The output shaft of a model servo, with its gear: 60,000 a year. Measure z upward from the lower face of the lower bearing, in mm.

- Lower bearing: 9 outside, z 0 to 2.5; its outer ring turns with this part.
- Upper bearing: 6 bore, z 9 to 11.5.
- Driving pinion: 12 teeth, module 0.5, 20 degrees, shift +0.3, centre 11 away, teeth z 2.1 to 6.5. Ratio 12:32.
- A wheel of 14.5 diameter turns on the pinion's axis above z 6.5.
- Gear chamber 17.5 across.
- Stop pin 2 x 5, at radius 5.7, its top at z 8.6; it takes 125 N. At mid-travel it lies opposite the pinion, and the arm stops 100 degrees to either side.
- Sensor coupler: hexagon 4.5 across flats, z 2.8 to 5.3. The sensor's shaft end needs room above it.
- Arm: standard 25-tooth spline, 5.9 diameter, 3.3 long, ending at z 17.1, with an M3 thread 5 deep.

At stall it carries 0.71 N m, and 71 N sideways at z 18.6. It runs greased, in some dust.

A spline at one end and a blind hexagon at the other are slow to cut, so at 60,000 a year I have the part metal injection moulded in 420 stainless steel with both formed. The bearing seats, neck and thread are turned afterwards, and the wheel is hobbed on those seats so that it runs true.

The wheel has 32 teeth with a shift of −0.3 to suit the pinion, and a 4 mm face. Its tips measure 16.7 mm and clear the chamber. At 89 N the flanks see about 1,070 MPa. Soft 420 yields at about 345 MPa, and its flanks start to dent near 1.8 x 345 = 620 MPa, so an unhardened wheel is overloaded at stall by some 70%. I therefore have the sintered blank hardened and tempered to about 32 HRC, ahead of turning and hobbing. It then yields at about 800 MPa and its flanks hold to 1.8 x 800 = 1,440 MPa. At that hardness it can still be turned, tapped and hobbed, and the seats and teeth, cut last, are free of the warp from hardening. Denting and wear must still be tested.

The shaft is 6.8 mm thick below the upper bearing. That gives a shoulder and still clears the neighbouring wheel by 0.36 mm. The lower bearing sits in a 12 mm hub with a 1.5 mm wall.

A 4.9 mm neck lies just under the spline's root. Round the M3 thread it twists at about 710 x 2.45 / 48.6 = 36 MPa. The stop pin's hole is 1.98 mm, a press fit.

CAD program (FreeCAD, mm):

```python
"""Output gear. z = 0 is the end of the hub under its wheel, which holds the lower bearing.
DECK_Z, NECK_Z and SHAFT_TOP are heights above the servo's underside; taking off LOWER_Z gives heights on the part."""

import FreeCAD as App
import Part
from FreeCAD import Vector
from math import acos, cos, pi, radians, sin, tan


class Gear:
    def __init__(self, module, teeth, shift, thin=0, angle=20):
        self.module, self.teeth, self.shift, self.thin, self.angle = module, teeth, shift, thin, angle


class Bearing:
    def __init__(self, bore, d, width):
        self.bore, self.d, self.width = bore, d, width


DRAFT = 0.6
LEAD_IN = 0.3
OUTPUT = Gear(0.5, 32, -0.3, 0.03)
DECK_Z = 23
WHEEL_1_FACE, WHEEL_2_FACE, WHEEL_3_FACE, OUTPUT_FACE = 1.2, 1.5, 2, 4
GEAR_FLOAT = 0.2
OUTPUT_FLOAT = 0.1
GEAR_CLEAR = 0.3
CASE_GAP = 0.2
GEAR_STEP, GEAR_SEAT_Z = GEAR_FLOAT + GEAR_CLEAR, DECK_Z + CASE_GAP
PINION_1_LENGTH = WHEEL_1_FACE + WHEEL_2_FACE + 2 * GEAR_STEP
STUB_3_LENGTH = WHEEL_3_FACE + CASE_GAP  # the driving pinion's turned-down end, which holds the wheel above z 6.5
PINION_3_LENGTH = OUTPUT_FACE + OUTPUT_FLOAT + GEAR_CLEAR + STUB_3_LENGTH
OUTPUT_Z = GEAR_SEAT_Z + PINION_1_LENGTH
BUSH_Z = OUTPUT_Z + PINION_3_LENGTH + GEAR_FLOAT
EDGE = 0.1
SPLINE, SPLINE_LENGTH, SHAFT_TOP, SPLINE_CHAMFER = Gear(0.22, 25, 0, 0.02, 30), 3.3, 42, 0.4
NECK_D, NECK_Z, SHAFT_D = 4.9, 37.5, 6.8
THREAD_D = 3
THREAD_DEPTH = 5
TAP_DRILL = 2.5
TAP_DRILL_DEPTH = 6.7
UPPER, LOWER = Bearing(6, 10, 2.5), Bearing(5, 9, 2.5)
UPPER_Z, LOWER_Z = BUSH_Z + CASE_GAP, GEAR_SEAT_Z + WHEEL_1_FACE + GEAR_STEP
SEAT_PLAY = 0.005  # both bearings slide on to the gear by hand
RING = 0.6
RELIEF = 0.15
OUTPUT_HUB = 12
SOCKET_AF, SOCKET_Z, SOCKET_ROOM, SOCKET_ROOM_DEPTH = 4.5, LOWER_Z + LOWER.width + 2 * RELIEF, 3, 2.8
COUPLER_LENGTH = 2.5
STOP_R = 5.7
STOP_PIN_DEPTH = 2.4
STOP_HOLE = 1.98
STOP_DRILL = 1.9
STOP_DRILL_DEPTH = 2.9


def polar(r, angle, z=0):
    return Vector(r * cos(angle), r * sin(angle), z)


def tip_d(gear):
    return gear.module * (gear.teeth + 2 + 2 * gear.shift)


def root_d(gear):
    return gear.module * (gear.teeth - 2.5 + 2 * gear.shift)


def half_tooth(gear, r):
    """Half the angle that a tooth fills at radius r."""
    pressure, pitch_r = radians(gear.angle), gear.module * gear.teeth / 2
    thick = gear.module * (pi / 2 + 2 * gear.shift * tan(pressure)) - gear.thin
    roll = acos(min(1, pitch_r * cos(pressure) / r))
    return thick / (2 * pitch_r) + tan(pressure) - pressure - tan(roll) + roll


def teeth(gear, z):
    """An involute outline with one tooth on +X."""
    root, tip = root_d(gear) / 2, tip_d(gear) / 2
    foot = max(root, gear.module * gear.teeth / 2 * cos(radians(gear.angle)))
    flank, step = (foot, (foot + tip) / 2, tip), 2 * pi / gear.teeth
    undercut = foot - root > 0.02
    edges = []
    for k in range(gear.teeth):
        rise, fall = [[polar(r, k * step + side * half_tooth(gear, r), z) for r in flank] for side in (-1, 1)]
        edges.append(Part.Arc(*rise).toShape())
        edges.append(Part.LineSegment(rise[-1], fall[-1]).toShape())
        edges.append(Part.Arc(fall[2], fall[1], fall[0]).toShape())
        gap = [k * step + half_tooth(gear, foot), (k + 1) * step - half_tooth(gear, foot)]
        floor = [polar(root, a, z) for a in gap] if undercut else []
        edges += Part.makePolygon([fall[0]] + floor + [polar(foot, gap[1], z)]).Edges
    return Part.Face(Part.Wire(edges))


def hexagon(across_flats, z):
    """With a corner on +Y."""
    r = across_flats / 2 / cos(pi / 6)
    return Part.Face(Part.makePolygon([polar(r, radians(30 + 60 * (k % 6)), z) for k in range(7)]))


def turned(points):
    """A half section (radius, height) revolved about Z."""
    outline = Part.makePolygon([Vector(r, 0, z) for r, z in points + points[:1]])
    return Part.Face(outline).revolve(Vector(0, 0, 0), Vector(0, 0, 1), 360)


OUTPUT_LENGTH, OUTPUT_HUB_HEIGHT = SHAFT_TOP - LOWER_Z, OUTPUT_Z - LOWER_Z
SPLINE_Z, SOCKET_DEPTH = OUTPUT_LENGTH - SPLINE_LENGTH, SOCKET_Z + COUPLER_LENGTH - LOWER_Z


def spline(foot):
    """The horn's spline, from foot to the chamfered end of the shaft."""
    tip, top = tip_d(SPLINE) / 2 + 0.01, OUTPUT_LENGTH
    serration = teeth(SPLINE, foot).extrude(Vector(0, 0, top - foot))
    return serration.common(turned([(0, foot), (tip, foot), (tip, top - SPLINE_CHAMFER), (tip - SPLINE_CHAMFER, top), (0, top)]))


def socket():
    """The coupler's hexagon, and the room behind it that keeps the end of the potentiometer's shaft free"""
    hollow = hexagon(SOCKET_AF, 0).extrude(Vector(0, 0, SOCKET_DEPTH))
    room_r = SOCKET_ROOM / 2
    room = Part.makeCone(room_r, room_r - SOCKET_ROOM_DEPTH * tan(radians(DRAFT)), SOCKET_ROOM_DEPTH, Vector(0, 0, SOCKET_DEPTH))
    return hollow.fuse(room)


seat, shoulder, neck, face = (UPPER.bore - SEAT_PLAY) / 2, UPPER_Z - LOWER_Z, NECK_Z - LOWER_Z, OUTPUT_HUB_HEIGHT + OUTPUT_FACE
top, pocket = OUTPUT_LENGTH, (LOWER.d + SEAT_PLAY) / 2
# Moulded in 420 stainless steel; the sintered blank is hardened and tempered to about 32 HRC before turning and hobbing
shaft = turned([(0, 0), (SHAFT_D / 2, 0), (SHAFT_D / 2, shoulder), (seat, shoulder), (seat, neck - LEAD_IN), (seat - LEAD_IN, neck), (NECK_D / 2, neck), (NECK_D / 2, SPLINE_Z), (0, SPLINE_Z)])
hub = Part.makeCylinder(OUTPUT_HUB / 2, OUTPUT_HUB_HEIGHT)
wheel = teeth(OUTPUT, OUTPUT_HUB_HEIGHT).extrude(Vector(0, 0, OUTPUT_FACE))
gear = shaft.fuse(hub).fuse(wheel).fuse(spline(SPLINE_Z)).removeSplitter()

# Thread for the horn screw
point = TAP_DRILL / 2 / tan(radians(70))
gear = gear.cut(turned([(0, top - TAP_DRILL_DEPTH - point), (TAP_DRILL / 2, top - TAP_DRILL_DEPTH), (TAP_DRILL / 2, top - THREAD_DEPTH), (THREAD_D / 2, top - THREAD_DEPTH), (THREAD_D / 2, top - EDGE), (THREAD_D / 2 + EDGE, top), (0, top)]))

# Seat of the lower bearing
floor = SOCKET_Z - LOWER_Z
gear = gear.cut(turned([(0, 0), (pocket + LEAD_IN, 0), (pocket, LEAD_IN), (pocket, LOWER.width), (pocket - RING, LOWER.width), (pocket - RING, floor), (0, floor)]))
gear = gear.cut(socket())

# Blind hole of the stop pin
gear = gear.cut(Part.makeCylinder(STOP_HOLE / 2, STOP_PIN_DEPTH, Vector(-STOP_R, 0, face - STOP_PIN_DEPTH)))
point = STOP_DRILL / 2 / tan(radians(59))
drill_z = face - STOP_DRILL_DEPTH
gear = gear.cut(Part.makeCylinder(STOP_DRILL / 2, STOP_DRILL_DEPTH, Vector(-STOP_R, 0, drill_z)))
gear = gear.cut(Part.makeCone(0, STOP_DRILL / 2, point, Vector(-STOP_R, 0, drill_z - point)))

result = gear.removeSplitter()
Part.show(result)
```
